Each motor controller on our spraying drone sits in a shallow metal case that closes onto a flat plastic saddle. Keep water and spray out of that joint.

The case's rim measures 120 by 66 mm outside with 5 mm corners, and is 2.2 mm wide. Posts on the saddle hold rim and saddle 1.4 mm apart. They are 7.8 mm across and stand at 52 mm along and 37 mm across from the middle, in all four corners. Inside, the saddle has a 15.8 mm cable opening on the long centre line, 47 mm from the middle, which must stay clear. At the other end a notch for a lamp's light, 20 mm wide and on the same line, breaks the case's rim. A soft silicone plug fills it, flush with the rim.

The joint is hosed down daily, runs warm, and is opened for repairs. On the line, the seal must stay put while the case is lowered. We need 160,000 a year.

The gap is fixed at 1.4 mm by hard posts, so the seal has to be soft enough not to bow the plastic saddle and thick enough to fill moulding errors. I take closed-cell EPDM sponge, 2 mm thick, which is squeezed by 0.6 mm or 30 percent. Closed cells don't soak up water.

It is a flat frame that follows the rim: 120 by 66 mm with 5 mm corners. Its strip is 3.5 mm wide, which covers the 2.2 mm rim and leaves 1.3 mm inward for misplacement. That still keeps 1.6 mm from the cable opening. The posts lie just outside the frame, so it needs no holes. The strip runs on unbroken across the silicone plug and presses it into its notch.

A steel-rule die cuts it from sheet in one stroke. The sheet has an adhesive back, which holds the frame on the saddle while the case comes down.

The part in build123d (millimetres):

```python
"""Controller seal."""

from build123d import *

ESC_L = 120
ESC_W = 66
SEAL_T = 2
WELL_X = 24
SPRAY_BOX = (150, 70, 44)
CUT = Mode.SUBTRACT


def oblong(w, h, r, plane=Plane.XY):
    with BuildSketch(plane) as sketch:
        RectangleRounded(w, h, r) if r else Rectangle(w, h)
    return sketch.sketch


HATCH = (ESC_L / 2 - WELL_X, ESC_W - 1)
SEALS = {"Controller seal": (ESC_L, ESC_W, 5), "Hatch seal": (*HATCH, 4), "Spray seal": (*SPRAY_BOX[:2], 8)}  # length, width, corner
SEAL_W = 3.5
name = "Controller seal"

w, h, r = SEALS[name]
with BuildPart() as frame:
    extrude(oblong(w, h, r), SEAL_T)
    extrude(oblong(w - 2 * SEAL_W, h - 2 * SEAL_W, r / 2), SEAL_T, mode=CUT)

result = frame.part
```
